Number wheel for a pipette's volume counter, showing one digit from 0 to 9. Datum: the wheel's axis and lower face.

- It turns on a 5 mm steel arbor and rests on a ring 6.2 mm across; round that ring is a free groove 1.4 mm wide and 0.6 mm deep.
- The next wheel runs on its upper face at 5.6 mm. That wheel may have a moulding mark up to 0.5 mm high, between 6.2 and 9 mm across.
- Pinions turn on a 1.2 mm axle 8.4 mm behind: 8 teeth, module 0.6, profile shift +0.3.
- The upper pinion begins at 4.65 mm. Two of its teeth must turn the wheel by one digit.
- The lower pinion has all its teeth up to 0.75 mm, and every second one up to 1.75 mm. Once a turn the wheel must step it by two teeth, and otherwise keep it from turning.
- Steam at 121 °C.
- Three in each counter: 180,000 a year.

Three positions in the counter can share one shape, so one mould serves them all. PEI holds fine teeth and keeps its shape in steam.

The wheel has three storeys. On top are 20 teeth of module 0.6: with the pinion's 8 they give the 8.4 mm centre distance, and two teeth make a tenth of a turn. The drum below is 15 mm across, which clears the axle by 0.3 mm, and 2.8 mm high. Ten ticks in its rim part the places of the digits, which are still to be printed. Each tick is a groove 0.6 mm wide and 0.3 mm deep. Through the middle of a digit it would break up the print, and a 1 could be lost, so the ticks lie 18° from the digits' middles, midway between them. That leaves each digit about 4 mm of smooth rim.

At the bottom one pair of teeth steps the lower pinion. From 0.95 to 1.85 mm a disc as large as those teeth, 12.8 mm across, blocks the pinion's long teeth, with a notch only where the pair passes.

The bore is 5.08 mm and widens upward for draft. A ring 6.2 mm across carries the next wheel, and a groove round it clears that wheel's moulding mark.

The part in build123d (millimetres):

```python
"""Digit wheel."""

from math import acos, cos, pi, radians, sin, tan
from build123d import *

BASE = (Align.CENTER, Align.CENTER, Align.MIN)
DRAFT = 0.6
PLAY = 0.1
DRUM_D, DRUM_RISE, DRUM_H, WHEEL_H = 15, 1.85, 2.8, 5.6
AXLE_PLAY = 0.08
CARRY_M = 0.6
WHEEL_TEETH = 20
CARRY_SHIFT = 0.3
CARRY_H = 0.95
CARRY_TIP, CARRY_THINNING = 0.95, 0.22  # in modules, for the two carry teeth
DISC_R = CARRY_M * (WHEEL_TEETH / 2 + CARRY_TIP - CARRY_SHIFT)
THINNING = 0.08
LAND = 0.1
ARBOR_D = 5
THRUST_D, GATE_TRACK_W, GATE_TRACK_DEEP = 6.2, 1.4, 0.6  # each wheel's gate mark runs in a groove round the thrust ring below


def turned(*outline, mode=Mode.ADD):
    """Revolves an outline of (radius, height) corners about Z."""
    with BuildSketch(Plane.XZ) as section:
        Polygon(*outline, align=None)
    revolve(section.sketch, Axis.Z, mode=mode)


def post(d, z0, z1, mode=Mode.ADD, draft=DRAFT):
    """A round of diameter d at z0 that narrows toward z1."""
    radii = (d / 2, d / 2 - abs(z1 - z0) * tan(radians(draft)))[::1 if z1 > z0 else -1]
    with Locations((0, 0, min(z0, z1))):
        if draft:
            Cone(*radii, abs(z1 - z0), align=BASE, mode=mode)
        else:
            Cylinder(d / 2, abs(z1 - z0), align=BASE, mode=mode)


def thrust_ring(z):
    """The ring on which a counter wheel rides at z, and round it the groove for that wheel's gate mark."""
    inner, outer, floor = THRUST_D / 2, THRUST_D / 2 + GATE_TRACK_W, z - GATE_TRACK_DEEP
    post(THRUST_D, z - LAND, z, draft=0)
    turned((inner, floor), (outer, floor), (outer, z), (inner, z), mode=Mode.SUBTRACT)


def polar(r, angle):
    return r * cos(radians(angle)), r * sin(radians(angle))


def gear(module, count, first, z0, z1, shift=0, addendum=1, thinning=THINNING, teeth=None):
    """Involute teeth of 20 degrees, thinned for backlash; `teeth` picks some, counted from the angle `first`."""
    pressure, pitch = radians(20), module * count / 2
    base, tip, root = pitch * cos(pressure), pitch + (addendum + shift) * module, pitch - (1.25 - shift) * module

    def flank(r, side):
        lean = acos(min(1, base / r))
        half = (pi / 2 + 2 * shift * tan(pressure) - thinning) / count + tan(pressure) - pressure - tan(lean) + lean
        return r * cos(half), side * r * sin(half)

    low = max(base, root - PLAY)
    with BuildSketch() as tooth:
        with BuildLine():
            for side in (1, -1):
                ThreePointArc(flank(low, side), flank((low + tip) / 2, side), flank(tip, side))
                Line(flank(low, side), (root - 0.3, flank(low, side)[1]))
            Line(flank(tip, 1), flank(tip, -1))
            Line((root - 0.3, flank(low, 1)[1]), (root - 0.3, flank(low, -1)[1]))
        make_face()
    with BuildSketch(Plane.XY.offset(z0)) as outline:
        Circle(root)
        with Locations(*[Rot(Z=first + 360 * k / count) for k in teeth or range(count)]):
            add(tooth.sketch)
    extrude(outline.sketch, z1 - z0)


def wheel(carries):
    """A drum over the pairs of teeth and the notched disc that step and lock the next pinion. At 0 a carry is about to begin."""
    pitch = 360 / WHEEL_TEETH
    post(2 * DISC_R, CARRY_H, DRUM_RISE, draft=0)
    with BuildSketch(Plane.XY.offset(CARRY_H)) as wedges, PolarLocations(0, carries, 90 + pitch):
        Polygon((0, 0), polar(7, -pitch / 2), polar(7, pitch / 2), align=None)
    extrude(wedges.sketch, DRUM_RISE - CARRY_H, mode=Mode.SUBTRACT)
    pairs = [k + side for k in range(0, WHEEL_TEETH, WHEEL_TEETH // carries) for side in (0, 1)]
    gear(CARRY_M, WHEEL_TEETH, 90 + pitch / 2, 0, DRUM_RISE, shift=-CARRY_SHIFT, addendum=CARRY_TIP, thinning=CARRY_THINNING, teeth=pairs)
    post(DRUM_D, DRUM_RISE, DRUM_RISE + DRUM_H)
    with Locations((0, 0, DRUM_RISE)), PolarLocations(DRUM_D / 2, 10, -72):  # ticks midway between the digits, one of which is at -90
        Cone(0.3, 0.35, DRUM_H, align=BASE, mode=Mode.SUBTRACT)


with BuildPart() as digit:
    wheel(1)
    gear(CARRY_M, WHEEL_TEETH, 90 + 180 / WHEEL_TEETH, DRUM_RISE + DRUM_H, WHEEL_H - LAND, shift=-CARRY_SHIFT)
    thrust_ring(WHEEL_H)
    post(ARBOR_D + AXLE_PLAY, 0, WHEEL_H, Mode.SUBTRACT, -DRAFT)

result = digit.part
```
